- Backs two wave washers that load the ball joint of a small phone holder.
- Datum: the joint's axis, and the plastic rim on which the part lies.
- Rim: 19 mm inside, 22.8 mm outside.
- Studs: four, 2 mm thick, at ±10 and ±6 mm, to be headed over the part.
- Washers: 15.3 x 18.6 mm, pushing it off the rim with 30 N. On a 60 N push a collar, 15.1 mm across, bears on it too.
- Ball: 15 mm, centre 5.0 mm below the rim, tilting 32°. It must stay clear.
- Room: 28 mm along the studs' long spacing and 20.4 mm across. A slide passes 1.9 mm above the rim. Its two coil springs run over the studs and come down to 1.6 mm above the rim, and the stud heads need 0.8 mm of that.
- Heat up to 80 °C, for years, without the load fading.
- Quantity: 200,000 a year.

Only 1.6 mm lies between rim and coil springs, and the heads take 0.8 mm. A 0.6 mm sheet leaves 0.2 mm free. At that thickness a plastic plate would bend and creep, so it is hard 301 stainless spring steel. The washers' crests can't dig into it either. A 60 N push is estimated to stress it to 450 MPa, well below the yield of hard strip; this is still to be tested.

The plate is flat, 26 x 19.6 mm, with 3 mm corners. It leaves 1.9 mm of steel outside the stud holes and stays 0.4 mm off the room's sides. The holes are 2.2 mm for the 2 mm studs.

At the rim's level the ball is at most 11.2 mm across, so a 13 mm bore clears it by 0.9 mm a side and still leaves a land for the collar.

Outline and holes are stamped in one stroke, which keeps them in line. Tumbling takes off the burrs.

The model, in CadQuery:

```python
"""Retainer plate. It backs the wave washers; its bore clears the ball at full tilt."""

import cadquery as cq

PLATE_LENGTH, PLATE_HEIGHT, PLATE_T, PLATE_R, PLATE_BORE = 26, 19.6, 0.6, 3, 13
STAKE_X = 10
STAKE_Z = 6
STAKE_HOLE_D = 2.2


result = (
    cq.Workplane("XY")
    .box(PLATE_LENGTH, PLATE_HEIGHT, PLATE_T, centered=(True, True, False))
    .edges("|Z")
    .fillet(PLATE_R)
    .faces(">Z")
    .workplane(origin=(0, 0, PLATE_T))
    .hole(PLATE_BORE)
    .faces(">Z")
    .workplane(origin=(0, 0, PLATE_T))
    .rarray(2 * STAKE_X, 2 * STAKE_Z, 2, 2)
    .hole(STAKE_HOLE_D)
)
```
